Above the rear wheel of a model bulldozer's track, the frame's side rails end in a bare row of studs. A cover is wanted that finishes the rail and makes it look like a cast guard.

Datum: the middle stud, at the rail's top face; x to the rear, in mm.

- Studs 4.9 mm across and 1.8 mm high at x = -24, 0 and 24. The rail is 7.8 mm wide.
- In front, the frame's top plate ends at x = -28.1; its upper face is 9.6 above the datum.
- Behind, the track passes overhead. Its shoes' inner faces slope down in a straight line from 45.7 high at x = 0 to 21.7 at x = 28.
- Four a model, one on each rail, all facing the same way: 80,000 a year.
- No working load; pressed on and pulled off by hand.

With no load to carry, this is a hollow ABS shell, open below, which drops straight out of a two-part mould.

It covers seven stud pitches, 55.8 mm, and is 7.8 mm wide like the rail. That leaves 0.2 mm to the top plate in front.

The top is one arc. It starts 10.6 mm high at the front, about 1 mm above the neighbouring plate, so the frame's line carries on. It peaks at 16.5 mm just behind the middle and falls to 14 mm at the rear, where the track comes closest; about 6 mm stays free, measured square to the sloping shoes.

Walls are about 1.5 mm all round, which leaves 4.86 mm between them, slightly less than a stud. At the three studs, rings with a 4.86 mm bore complete the grip. The shape is the same on both sides of its middle plane, so one moulding fits every rail.

CAD program (FreeCAD, mm):

```python
"""Idler guard."""

from math import hypot, radians, tan

import FreeCAD as App
import Part
from FreeCAD import Vector

U = 8
GAP = 0.2
SOCKET = 4.86
BEAM = U - GAP
WALL = (BEAM - SOCKET) / 2
ROOF = 1.2
DRAFT = 0.6
GUARD_STUDS = (-3 * U, 0, 3 * U)

# The top is an arc in x and z through (-32, 9), (-4, 16) and (32, 13)
ARC_X, ARC_Z = 5.875, -83
ARC_RADIUS = hypot(-32 - ARC_X, 9 - ARC_Z)


def drafted(points, d, h, grows=False):
    """Drafted rounds, d across at their foot."""
    top = d / 2 + h * tan(radians(DRAFT)) * (1 if grows else -1)
    return Part.makeCompound([Part.makeCone(d / 2, top, h, Vector(x, y, 0)) for x, y in points])


def drafted_block(length, width, h):
    """A centred block, length by width at its foot, that narrows upwards."""
    x, y = length / 2, width / 2
    inset = h * tan(radians(DRAFT))
    # A wedge narrows along y, so it is stood up onto z
    wedge = Part.makeWedge(-x, 0, -y, inset - y, inset - x, x, h, y, y - inset, x - inset)
    return wedge.rotated(Vector(0, 0, 0), Vector(1, 0, 0), 90)


def below(radius):
    """All that lies under an arc about the centre of the top's curve."""
    return Part.makeCylinder(radius, 120, Vector(ARC_X, -60, ARC_Z), Vector(0, 1, 0))


length = 7 * U - GAP
h = 17
sockets = [(x, 0) for x in GUARD_STUDS]

shell = drafted_block(length, BEAM, h).common(below(ARC_RADIUS))

# The hollow around the sockets, under a roof that follows the top
ceiling = below(ARC_RADIUS - WALL)
hollow = (
    drafted_block(length - 2 * WALL, BEAM - 2 * WALL, h - ROOF)
    .common(ceiling)
    .cut(drafted(sockets, 6.8, h - ROOF, grows=True))
)
bores = drafted(sockets, SOCKET, h - ROOF).common(ceiling)

result = shell.cut(hollow).cut(bores)
Part.show(result)
```
